Arms, tray and head of a serving robot hang on a horizontal steel shoulder bar, a 30 mm square tube. We need 60 plates a year that let this bar be unbolted from the mast below it. The mast ends in a 70 x 70 mm steel plate, 7.94 mm thick, with four M6 threads around the mast's axis: 50 mm apart along the bar and 52 mm across it. The bar lies centred over that axis. A 300 N lean on the tray twists the joint fore and aft with 142 N m. Screws are put in from above, beside the bar.

The plate is welded to the underside of the bar, so it is S235, laser cut to the same 70 mm square as the plate it lies on. Four 6.6 mm holes match the threads below.

Across the bar the holes lie 26 mm from the axis. The bar's face is at 15 mm and a cap screw's head has a radius of 5 mm, so 6 mm remain between them for the weld.

The moment pulls on two screws with 142 / 0.052 / 2 = 1,370 N each. Over the 11 mm from bar face to screws that bends the 7.94 mm plate with 2,730 x 11 / 735 mm³ = 41 MPa. An M6 x 16 screw through this thickness fills the thread below almost exactly. The plate closes no tube end, so it has no vent hole.

The model, in CadQuery:

```python
"""Yoke plate."""

import cadquery as cq

BAR = 7.94
CLEAR = {3: 3.4, 4: 4.5, 5: 5.5, 6: 6.6, 8: 9, 10: 11}  # ISO 273 clearance holes
YOKE_PLATE = (70, 70)
YOKE_PITCH = (50, 52)

size = YOKE_PLATE
thickness = BAR
pitch = YOKE_PITCH
hole = CLEAR[6]

plate = (
    cq.Workplane("XY")
    .box(*size, thickness, centered=(True, True, False))
    .edges("|Z")
    .fillet(6)
    .pushPoints([(0, 0)])
    .rarray(*pitch, 2, 2)
    .circle(hole / 2)
    .cutThruAll()
) if False else (
    cq.Workplane("XY")
    .sketch()
    .rect(*size)
    .vertices()
    .fillet(6)
    .reset()
    .rarray(*pitch, 2, 2)
    .circle(hole / 2, mode="s")
    .finalize()
    .extrude(thickness)
)

result = plate
```
